A sensor turret plugs into a well in a drone's deck and is pulled out by hand. This part closes the turret from below and holds it down. 50,000 a year.

Datum: the turret's axis on the well's floor, y to the tail, z up.

- Well, at its floor: x ±12.35, y -16.6 to 16.35, and x ±13.8 for y -5.5 to 2.5; its walls lean out by 1°. The deck's opening above is x ±12.85; catch under it at z 9.0.
- Housing above: x ±12.4, y -16.3 to 16.4, rests at z 9.3, with side notches at y -5.3 to 2.3 up to z 16.4 for fingers to squeeze.
- Circuit board: underside at z 2.4, clamped to the housing at (±6.6, -1.5) by 1.4 mm screws from below, with heads 2.7 mm across and 1.2 mm high.
- Its plug, 4 x 6 mm, points down at (0, -8) through a 7.4 x 9.4 hole in the well's floor. Its pins end at z -5.6. Guard the pins and guide them in. The main board lies at z -7.2; the socket on it is also 4 x 6 mm, with its top at z -2.6.
- Servo: 13.5 x 6.2 mm in plan, x -7.3 to 6.2, y 5.0 to 11.2, base at z 1.8.

The latches bend each time the turret is fitted, and I want them in one piece with the foot, so it is moulded in acetal.

The body is a tray 9.3 mm deep with 1.1 mm walls. On each side a tongue 7 mm wide and 1.15 mm thick rises from the floor through a notch in the wall. Its barb reaches x 13.4, so it must give 0.55 mm to pass the deck's edge. Over the 7.4 mm from the floor to where the barb is widest, that strains the root by 1.5 x 1.15 x 0.55 / 7.4² = 1.7 %, which acetal stands repeatedly. The tongue's upper end is stepped and serves as the finger grip.

A low-walled pocket holds the servo with up to 0.2 mm of room. Two bosses carry the board and hide the screw heads below. Round the plug a skirt runs 6.4 mm down, with a flared mouth, so it finds the socket before the pins do. Being off centre, it also stops the turret going in backwards.

The model, in build123d:

```python
"""Turret foot. Closes the pedestal from below. Only the grips show."""

import math
from build123d import *

DRAFT, PIN_DRAFT = 0.8, 0.55
CUT = Mode.SUBTRACT
TINY_CLEAR = 1.6
TINY_HEAD = 3.0
TRAY_Z = 63.5  # the floor of the turret's well
SERVO = (13.5, 6.2, 13.5)
SERVO_END = 3.4
PEDESTAL = (12.4, -16.3, 16.4)
PEDESTAL_Z = 72.8
PEDESTAL_SCREWS = [(6.6, -1.5), (-6.6, -1.5)]
GRIP, GRIP_TOP = (-5, 2), 79.6  # front and back of the two grips, which are the ends of the foot's latches
LATCH_X = 10.55
LATCH_T = 1.15
LATCH_TIP = 13.4
LATCH_Z = 72.5
FOOT_WALL = 1.1
FOOT_BOARD_Z = 65.9
PLUG_Y = -8
PLUG = (4, 6)
SCAN_MODULE, TURRET_TEETH, SPINDLE_TEETH, SCAN_ANGLE, TURRET_GEAR_Z = 0.5, 20, 16, 116, 79
SPINDLE = Rot(0, 0, SCAN_ANGLE)
TURRET_SERVO = SPINDLE * Pos(SCAN_MODULE * (TURRET_TEETH + SPINDLE_TEETH) / 2, 0, TURRET_GEAR_Z - 0.2) * SPINDLE.inverse()
BOARD_Z = 55.3
BOARD_T = 1


def slope(angle):
    return math.tan(math.radians(angle))


def rect(x0, x1, y0, y1, r=0):
    return [(x0, y0, r), (x1, y0, r), (x1, y1, r), (x0, y1, r)]


def oblong(half, y0, y1, r=0):
    return rect(-half, half, y0, y1, r)


def ring(corners, z=0, grow=0):
    """The outline through anticlockwise corners (x, y, radius) at height z, moved outward by grow."""
    points, bends = [Vector(x, y, z) for x, y, _ in corners], []
    for k, (corner, (_, _, r)) in enumerate(zip(points, corners)):
        into, out = (corner - points[k - 1]).normalized(), (points[(k + 1) % len(points)] - corner).normalized()
        turn = math.atan2(into.cross(out).Z, into.dot(out))
        corner += Vector(into.Y + out.Y, -into.X - out.X) * (grow / (1 + into.dot(out)))
        r = r and max(r + (grow if turn > 0 else -grow), 0.3)
        leg = r * math.tan(abs(turn) / 2)
        bends.append((corner - into * leg, corner + (out - into).normalized() * (r / math.cos(turn / 2) - r), corner + out * leg))
    edges = []
    for (start, middle, end), after in zip(bends, bends[1:] + bends[:1]):
        if (end - start).length > 1e-6:
            edges.append(Edge.make_three_point_arc(start, middle, end))
        if (after[0] - end).length > 1e-6:
            edges.append(Edge.make_line(end, after[0]))
    return Wire(edges)


def taper(corners, z0, z1, draft=DRAFT, grow=0):
    """A solid on a plan at z0 that narrows by its draft toward z1, which may lie above or below."""
    face, high = Face(ring(corners, z0, grow)), (0, 0, abs(z1 - z0))
    solid = Solid.extrude_taper(face, high, draft) if draft else Solid.extrude(face, high)
    return solid if z1 > z0 else solid.mirror(Plane.XY.offset(z0))


def prism(corners, z0, z1, draft=DRAFT, grow=0, mode=Mode.ADD):
    add(taper(corners, z0, z1, draft, grow), mode=mode)


def cones(spots, d, z0, z1, draft=0.6):
    """Round bosses or holes, d across at z0, that narrow toward z1."""
    high, way = abs(z1 - z0), (0, 0, z1 - z0)
    planes = [Plane((x, y, z0), z_dir=way) for x, y, *_ in spots]
    return [Solid.make_cone(d / 2, d / 2 - high * slope(draft), high, at) if draft else Solid.make_cylinder(d / 2, high, at) for at in planes]


def bosses(spots, d, z0, z1, draft=0.6):
    add(cones(spots, d, z0, z1, draft))


def holes(spots, d, z0, z1, draft=0):
    add(cones(spots, d, z0, z1, draft), mode=CUT)


def lengthwise(profile, y0, y1):
    """A cross profile (x, z) drawn out from y0 to y1."""
    return Solid.extrude(Face(Wire.make_polygon([(x, y0, z) for x, z in profile])), (0, y1 - y0, 0))


def sided(side, x0, x1, y0, y1, r=0):
    """A rectangle on the left side (1) or the right (-1)."""
    return rect(*sorted((side * x0, side * x1)), y0, y1, r)


def plug_plan(grow=0):
    return rect(-PLUG[0] / 2 - grow, PLUG[0] / 2 + grow, PLUG_Y - PLUG[1] / 2 - grow, PLUG_Y + PLUG[1] / 2 + grow)


def foot_body(inset=0):
    return taper(oblong(*PEDESTAL, 3.2), PEDESTAL_Z, TRAY_Z + inset, 1, -0.1 - inset)


def latch_notch(side):
    return taper(sided(side, LATCH_X - 0.1, 15, GRIP[0] - 1.2, GRIP[1] + 1.2), PEDESTAL_Z, TRAY_Z, 0.6)


floor, outer = TRAY_Z + FOOT_WALL, LATCH_X + LATCH_T
sx, sy, sz = TURRET_SERVO.position
pocket = rect(sx - SERVO_END, sx - SERVO_END + SERVO[0], sy - SERVO[1] / 2, sy + SERVO[1] / 2)
steps = [(PEDESTAL[0] + 0.3 - 0.4 * k - back, GRIP_TOP - 2.3 * (3 - k) + rise) for k in range(3) for back, rise in ((0, 0.2), (0.04, 2.3))]
latch = [(LATCH_X - 1, TRAY_Z), (outer, TRAY_Z), (outer + 0.06, LATCH_Z - 3.2), (LATCH_TIP, LATCH_Z - 0.5), (LATCH_TIP, LATCH_Z), (steps[0][0], LATCH_Z),
         *steps[1:], (LATCH_X + 0.16, GRIP_TOP), (LATCH_X, floor), (LATCH_X - 1, floor)]
with BuildPart() as foot:
    add(foot_body())
    add([foot_body(FOOT_WALL), latch_notch(1), latch_notch(-1)], mode=CUT)
    for side in (1, -1):
        add(lengthwise([(side * x, z) for x, z in latch], *GRIP) & taper(oblong(20, *GRIP), TRAY_Z, GRIP_TOP + 1, PIN_DRAFT))
    prism(pocket, floor, 70.5, 0.6, grow=1.25)
    prism(pocket, 71, sz - SERVO[2], 0.6, grow=0.2, mode=CUT)
    bosses(PEDESTAL_SCREWS, TINY_HEAD + 2, floor, FOOT_BOARD_Z)
    holes(PEDESTAL_SCREWS, TINY_HEAD, TRAY_Z, FOOT_BOARD_Z - 1)
    holes(PEDESTAL_SCREWS, TINY_CLEAR, TRAY_Z, FOOT_BOARD_Z)
    # The skirt guards the pins and finds the socket before they do
    mouth = BOARD_Z + BOARD_T + 0.8
    prism(plug_plan(1.45), TRAY_Z, mouth, 0.6)
    prism(plug_plan(0.35), mouth, floor, 0.6, mode=CUT)
    prism(plug_plan(0.75), mouth, mouth + 0.8, 30, mode=CUT)

result = foot.part
```
